Design the pin on which a strut's fork swings about a hub. The hub's tongue is 10 mm thick and grips the pin at its middle, in a hole of 8.06 mm with a set screw. On each side a needle bearing without an inner ring runs directly on the pin, from 6 to 14 mm from the middle, with its needles from 7.1 to 12.9 mm, and a cap closes the ear at 14.05 mm. One of the two caps is recessed over the pin's end, and an M3 preload screw through it presses the pin against the other cap. Once pressed in, the bearings' bores vary from 8.014 to 8.043 mm between forks, but the two in one fork agree within 0.003 mm. The joint may have no play, and only a few micrometres of preload. It carries up to 2,650 N across the pin, swings slowly through some 60°, and is greased for life. The pin is pushed in from one side. Yearly need: 480.

Needles run on this surface, so it has to be as hard as a bearing ring. The pin is turned from 100Cr6 with stock left on, hardened through and ground centreless.

One diameter can't suit bores that spread over 0.029 mm. The pins are therefore ground in grades 0.002 mm apart, 0.016 mm to either side of 8.034 mm, and each fork gets the grade 0.003 to 0.005 mm over its wider ear. The largest, 8.050 mm, still slides into the tongue.

A length of 28 mm ends just short of the caps, and the preload screw takes up the end play that is left. The full diameter reaches 13 mm from the middle, so it supports the needles over their full length. Each end tapers at 15° over 1 mm to 7.5 mm, which eases the pin in under the needles.

Each ear takes 1,325 N, 10 mm from the middle. When the strut pulls the pin against the tongue's set screw, that bends it with 13.3 N m, or 260 MPa, which is low for this steel. It needs no groove or flat, so it stays a plain cylinder.

The model, in OpenSCAD:

```openscad
// Joint pin. The needles' inner race; its tapers ease it in under them. z runs from one end, so the pin's middle lies at z = 14.

$fn = 96;

PIN_L = 28;
PIN_TAPER = 1;
PIN_TAPER_ANGLE = 15;
NEEDLE_BEARING_BORE = 8.03;  // inside the needles, once pressed in: 8.014 to 8.043
PIN_PRELOAD = 0.004;
PIN_D = NEEDLE_BEARING_BORE + PIN_PRELOAD;

PIN_END = PIN_D - 2 * PIN_TAPER * tan(PIN_TAPER_ANGLE);

// A solid of revolution from a closed outline of (diameter, z).
module lathe(outline) {
    rotate_extrude()
        polygon([for (p = outline) [p[0] / 2, p[1]]]);
}

module pin(d, taper) {
    lathe([
        [0, 0],
        [PIN_END, 0],
        [d, taper],
        [d, PIN_L - taper],
        [PIN_END, PIN_L],
        [0, PIN_L]
    ]);
}

pin(PIN_D, PIN_TAPER);
```
